An underwater toy boat tows its aerial at the surface, and this float carries it. Heights are from the float's underside.
- Aerial: a rod 6 mm across and 90 mm long, moulded on a 2.8 mm lead that leaves downward. It goes in from below, must stand upright, and its tip should be at least 75 mm above the water when nothing pulls.
- Righting weight: a stainless washer, 50 mm outside, 17 mm bore, 3 mm thick, 41 g, bonded in from below.
- Boat and lead pull down with up to 2.2 N; the float must stay up.
- It must stand level on a table with the lead attached.
- Bathers should notice it and not be hurt by it.
- Sun, chlorine and salt; 3,000 a year.

Soft, light and watertight even when scuffed: that is closed-cell EVA foam at 0.1 g/cm³, formed in a hot press. A duck is a free choice of shape, but everyone notices one.

The body is 116 mm long and 76 mm across, cut flat below. With its head it displaces about 0.33 litre. Foam, washer, aerial and the foam ball on its tip weigh 80 g, so some 2.5 N is left against the 2.2 N pull. That margin is thin.

The washer sits in a recess 4 mm above the flat belly, as low as the lead allows, and rights the float. A groove 4 mm deep lets the lead run out sideways when the duck stands on a table.

The aerial's bore is 6.2 mm, with a funnel below it to guide the rod in from the washer. Its foot is at 13 mm, so the tip is at 103 mm. At rest, with about 15 mm of draught, that gives 88 mm above the water.

With a bare tip, the 6 mm rod could hurt a bather: it stands 44 mm above the duck's back, and 19 mm above its head, at the height of a swimmer's eyes. So a 25 mm ball of the same foam is bonded over the tip. It can't pass the bore, so it goes on once the rod is in. Its blind hole, 6.2 mm wide and 15 mm deep, leaves 10 mm of foam above the tip. The ball reaches from 88 to 113 mm, and below it only the rod's side is bare. It weighs 0.8 g and raises the float's centre of mass by less than 1 mm. It is a piece of its own, so the model shows the duck without it.

The model, in build123d:

```python
"""Float."""

import functools
from build123d import *

BOND = 0.1  # cement line
BASE = (Align.CENTER, Align.CENTER, Align.MIN)
COAX_D = 2.8
FLOAT_L, FLOAT_D, FLOAT_AXIS_Z = 116, 76, 21  # its belly is flat
HEAD_D, HEAD_AT, NECK_BLEND = 42, (32, 0, 63), 6
KEEL_D, KEEL_BORE, KEEL_T, KEEL_Z = 50, 17, 3, 4  # an ISO 7093 M16 washer in the belly rights it
AERIAL_D = 6
AERIAL_FOOT = 13  # the tip is then at 103, and a 25 mm foam ball is bonded over it


@functools.cache
def float_skin():
    """The duck, standing on its belly with its beak toward +x."""
    with BuildPart() as duck:
        with BuildSketch(Plane.XZ):
            with Locations((0, FLOAT_AXIS_Z)):
                Ellipse(FLOAT_L / 2, FLOAT_D / 2)
                Rectangle(2 * FLOAT_L, FLOAT_D, align=(Align.CENTER, Align.MAX), mode=Mode.INTERSECT)
        revolve(axis=Axis((0, 0, FLOAT_AXIS_Z), (1, 0, 0)))
        with Locations(HEAD_AT):
            Sphere(HEAD_D / 2)
        fillet(duck.edges().filter_by(GeomType.BSPLINE), NECK_BLEND)
        for place, sizes in ((Pos(HEAD_AT) * Rot(0, 95, 0), (13, 4.5, 31)), (Pos(-0.2 * FLOAT_L, 0, FLOAT_AXIS_Z) * Rot(0, -50, 0), (26, 4.5, 52))):  # beak and tail
            with BuildPart(mode=Mode.PRIVATE) as point:
                Cone(*sizes, align=BASE)
                fillet(point.faces().sort_by(Axis.Z)[-1].edges(), 3)
            add(place * point.part)
        split(bisect_by=Plane.XY)
    return duck.part


def float_room():
    """The keel's recess, the aerial's bore, and a groove in which the lead lies when the float is set down."""
    with BuildPart() as room:
        Cone(KEEL_D / 2 + 0.4, KEEL_D / 2 + 0.2, KEEL_Z + KEEL_T, align=BASE)
        with Locations((0, 0, KEEL_Z + KEEL_T)):
            Cone(KEEL_BORE / 2, AERIAL_D / 2 + BOND, AERIAL_FOOT - KEEL_Z - KEEL_T, align=BASE)
        Cylinder(AERIAL_D / 2 + BOND, FLOAT_AXIS_Z + FLOAT_D / 2 + 2, align=BASE)
        with BuildSketch():
            Rectangle(FLOAT_L / 2, COAX_D + 2, align=(Align.MIN, Align.CENTER))
        extrude(amount=KEEL_Z, taper=2)
    return room.part


with BuildPart() as duck:
    add(float_skin())
    add(float_room(), mode=Mode.SUBTRACT)

result = duck.part
```
